- Job: body of a 300 W servo motor; holds the stator and carries its heat to still air, about 24 W from the cold winding.
- Datum: front face; the axis is central. The rear face is at 91 mm.
- Stator pack: steel, 68 mm across, from 15 to 65 mm, put in from the rear. Peak torque on it is 2.9 Nm. An M3 set screw from the top, at 62 mm, enters its notch.
- End covers: front spigot 67 mm, rear spigot 68 mm, each 3 mm long; four M4 screws each at (±21, ±33.5).
- Motor screws: M5 with 10 mm washers, on a 90 mm circle at the corners, reached from the rear along the frame.
- Connector box on top: four M3 screws on a 23 mm square centred at 73 mm; feet 5.4 mm across, seated 37.8 mm above the axis and earthed there. A plug 10 mm wide passes at 78.5 mm. An earth terminal sits at 67 mm.
- Room: 45 mm from the axis to either side.
- 3,000 a year; painted surroundings, splashes.

The outline is the same from end to end, so the frame is sawn from a 6063-T6 extrusion and the cooling grooves come free of machining. Nine grooves a side are 5 mm deep near the corners and 1.5 mm in the middle, where 2.5 mm of wall remains over the bore.

The corners are cut back to 25.2 mm from the centre lines, which lets the M5 washers and a hex key pass.

Both registers are bored from the rear in one set-up. The bore steps from 68 to 67 mm at 15 mm, and this shoulder stops the stator. The pack is 0.09 mm oversize and shrunk in. Aluminium outgrows steel by that much only about 120 K above room temperature; the set screw holds the pack if the grip fades.

The M4 threads are 13 mm deep. A 14 mm hole passes the plug. The box screws' holes run through into the bore, so these screws go in with thread sealant to keep splashes out. Five seats, 6.5 mm across and 0.2 mm deep, are cut after painting, so box and earth terminal touch bare metal.

The part in build123d (millimetres):

```python
"""Frame. z runs rearward from the front face, and y upward."""

from functools import cache
from math import radians, sqrt, tan
from build123d import *

EDGE = 0.5  # lead-in chamfer
PITCH = {2: 0.4, 3: 0.5, 4: 0.7, 5: 0.8, 10: 1, 20: 1}  # M10 and M20 are fine threads
SQUARE = 76
FLANGE_T = 16
TIE_X, TIE_Y, TIE_DEPTH = 21, 33.5, 13  # M4 screws at both ends of the frame
RELIEF_AT, RELIEF_R = 25.2, 8
FRAME_L = 91
FIN_PITCH, FIN_GAP = 5.3, 2.8
FIN_DEPTHS = (5, 4, 2, 1.5, 1.5, 1.5, 2, 4, 5)
FRONT_REGISTER = 67
PLUG_HOLE_X, PLUG_HOLE_D, EARTH_X, EARTH_Y = 94.5, 14, 83, 0
BARE_D, BARE_DEPTH = 6.5, 0.2  # seats of bright metal, which earth the frame and the connector box
X_FRAME = FLANGE_T
STATOR_D = 68
X_STACK = 31
STATOR_SCREW_X = 78
POWER_X = 89
SHELL_14S = dict(flange=30.2, holes=23, thread=22.2, tpi=20, height=14.4, bore=17.4, rear=19)


def corners(x, y):
    return [(x, y), (-x, y), (-x, -y), (x, -y)]


def half_section(outside, inside=None):
    """The section between two turned contours, to revolve about z; without the inner one it reaches the axis."""
    inside = inside or [(0, outside[0][1]), (0, outside[-1][1])]
    with BuildSketch(Plane.XZ) as section:
        with BuildLine():
            Polyline([(d / 2, z) for d, z in outside + inside[::-1]], close=True)
        make_face()
    return section.sketch


def drilled_depth(size, thread):
    return thread + 2.5 * PITCH[size]


def drill_point(d):
    return d / 2 / tan(radians(70))


@cache
def tapped_hole(size, thread):
    """A blind tapped hole that runs from z = 0 toward -z."""
    core, depth = size - PITCH[size], drilled_depth(size, thread)
    with BuildPart() as hole:
        revolve(half_section([(0, -depth - drill_point(core)), (core, -depth), (core, -thread), (size, -thread), (size, 0)], [(0, 0)]), Axis.Z)
    return hole.part


def places(points, z, down=False):
    """Places on the plane z, looking up or down."""
    return [Pos(x, y, z) * Rot(180 * down, 0, 0) for x, y in points]


def corner_reliefs(z=0):
    """The four channels that let a key reach the mounting screws."""
    with BuildSketch(Plane.XY.offset(z)) as reliefs:
        with PolarLocations((RELIEF_AT + 15) * sqrt(2), 4, 45):
            RectangleRounded(30, 30, RELIEF_R, rotation=45)
    return reliefs.sketch


def frame_outline(z=0):
    with BuildSketch(Plane.XY.offset(z)) as outline:
        Rectangle(SQUARE, SQUARE)
        add(corner_reliefs(), mode=Mode.SUBTRACT)
    return outline.sketch


TIES = corners(TIE_X, TIE_Y)
BOX_SCREWS = corners(SHELL_14S["holes"] / 2, SHELL_14S["holes"] / 2)
FRAME_BORE = [(FRONT_REGISTER + 2 * EDGE, 0), (FRONT_REGISTER, EDGE), (FRONT_REGISTER, X_STACK - X_FRAME),
              (STATOR_D, X_STACK - X_FRAME), (STATOR_D, FRAME_L - EDGE), (STATOR_D + 2 * EDGE, FRAME_L)]
FRAME_TOP = Plane((0, SQUARE / 2, -X_FRAME), x_dir=(0, 0, 1), z_dir=(0, 1, 0))  # its x runs rearward from the motor's mounting face, 16 mm ahead of the frame, as do PLUG_HOLE_X, EARTH_X, STATOR_SCREW_X and POWER_X; its y runs across
BARE_SEATS = [(POWER_X + x, y) for x, y in BOX_SCREWS] + [(EARTH_X, EARTH_Y)]
FRAME_TOP_TAPS = BARE_SEATS + [(STATOR_SCREW_X, 0)]


def frame_section():
    """The outside of the extrusion, with its cooling grooves."""
    with BuildSketch() as section:
        add(frame_outline())
        for k, depth in enumerate(FIN_DEPTHS):
            with Locations([(side * SQUARE / 2, (k - len(FIN_DEPTHS) // 2) * FIN_PITCH) for side in (-1, 1)]):
                RectangleRounded(2 * depth, FIN_GAP, 0.8, mode=Mode.SUBTRACT)
        fillet(section.vertices().filter_by(lambda v: max(abs(v.X), abs(v.Y)) > SQUARE / 2 - 0.01), 0.4)
    return section.sketch


with BuildPart() as frame:
    extrude(frame_section(), FRAME_L)
    revolve(half_section(FRAME_BORE), Axis.Z, mode=Mode.SUBTRACT)
    with Locations(places(TIES, FRAME_L) + places(TIES, 0, down=True)):
        add(tapped_hole(4, TIE_DEPTH), mode=Mode.SUBTRACT)
    with BuildSketch(FRAME_TOP):  # under the connector box
        with Locations((PLUG_HOLE_X, 0)):
            Circle(PLUG_HOLE_D / 2)
        with Locations(FRAME_TOP_TAPS):
            Circle(3 / 2)
    extrude(amount=-12, mode=Mode.SUBTRACT)
    with BuildSketch(FRAME_TOP):
        with Locations(BARE_SEATS):
            Circle(BARE_D / 2)
    extrude(amount=-BARE_DEPTH, mode=Mode.SUBTRACT)

result = frame.part
```
